Inside a tilting sputter gun, a live lead and two water hoses run side by side through an earthed metal neck. When the head tilts 25° each way, the lead bends and slides by up to 3 mm behind the neck. This part must keep that movement off the lead's crimped lug.

- Neck: 19.1 mm bore, 12 mm long, ending at a shoulder with a 17 mm opening. The part goes in from the front with the hoses and must stay ahead of the shoulder.
- Hoses: 6 mm PFA, centres 4.2 mm each side of the neck's axis.
- Lead: 2.7 mm over its PTFE sleeve, centred 4.5 mm from the axis, square to the line of the hoses. The crimp ends 18.5 mm ahead of the shoulder.
- The part is threaded on from the free ends, along 285 mm of hose.
- 1,000 V on the lead; air inside the neck; baking to 80 °C.
- Leak water must be able to drain past.
- 200 a year.

The hoses already run where the lead must be held, so the clip rides on them and needs no fixing of its own. PEEK insulates at 1,000 V and stands the 80 °C bake. It is milled from plate, with the three seats reamed.

The hose seats are 5.9 mm for 6 mm hose and the lead's seat is 2.6 mm for 2.7 mm. That 0.1 mm grips by friction, yet the clip can still be pushed along the hoses. About 1.9 mm of PEEK stands between the lead's seat and each hose seat.

The 18.8 mm round has 0.15 mm a side in the neck, and a 0.5 mm chamfer on its rear rim leads it in. Two flats, 10.8 mm apart, cut into the hose seats and leave openings 5.4 mm wide. A 6 mm hose therefore stays held, and leak water passes between flat and neck.

The clip is 5 mm thick. Small countersinks at both ends of the lead's seat keep sharp edges off its sleeve.

The part in OpenSCAD (millimetres):

```openscad
// Lead clip. Grips the lead, and keeps the tilt's bending and sliding off the lug's crimp.

$fn = 96;

HOSE_Y = 4.2;
LEAD_Z = 4.5;
// the clip sits tight on the hoses
HOLDER_W = 10.8;
HOLDER_T = 5;
HOLDER_CHAMFER = 0.5;
HOLDER_EDGE = 0.3;
HOSE_SEAT = 5.9;
CLIP_D = 18.8;
CLIP_SEAT = 2.6;

eps = 0.01;

module disc(d, h, chamfer) {
    rotate_extrude()
        polygon([
            [0, 0],
            [d / 2, 0],
            [d / 2, h - chamfer],
            [d / 2 - chamfer, h],
            [0, h]
        ]);
}

module bore(d, z0, z1) {
    translate([0, 0, z0 - eps])
        cylinder(d = d, h = z1 - z0 + 2 * eps);
}

// Bore through z0 to z1 with both rims chamfered at 45 degrees
module chamfered_bore(d, z0, z1, edge) {
    r = d / 2;
    rotate_extrude()
        polygon([
            [0, z0 - eps],
            [r + edge + eps, z0 - eps],
            [r, z0 + edge],
            [r, z1 - edge],
            [r + edge + eps, z1 + eps],
            [0, z1 + eps]
        ]);
}

difference() {
    intersection() {
        disc(CLIP_D, HOLDER_T, HOLDER_CHAMFER);
        // the flats open the hoses' seats, and let leak water pass
        cube([HOLDER_W, 2 * CLIP_D, 3 * HOLDER_T], center = true);
    }
    for (x = [-HOSE_Y, HOSE_Y])
        translate([x, 0, 0])
            bore(HOSE_SEAT, 0, HOLDER_T);
    translate([0, LEAD_Z, 0])
        chamfered_bore(CLIP_SEAT, 0, HOLDER_T, HOLDER_EDGE);
}
```
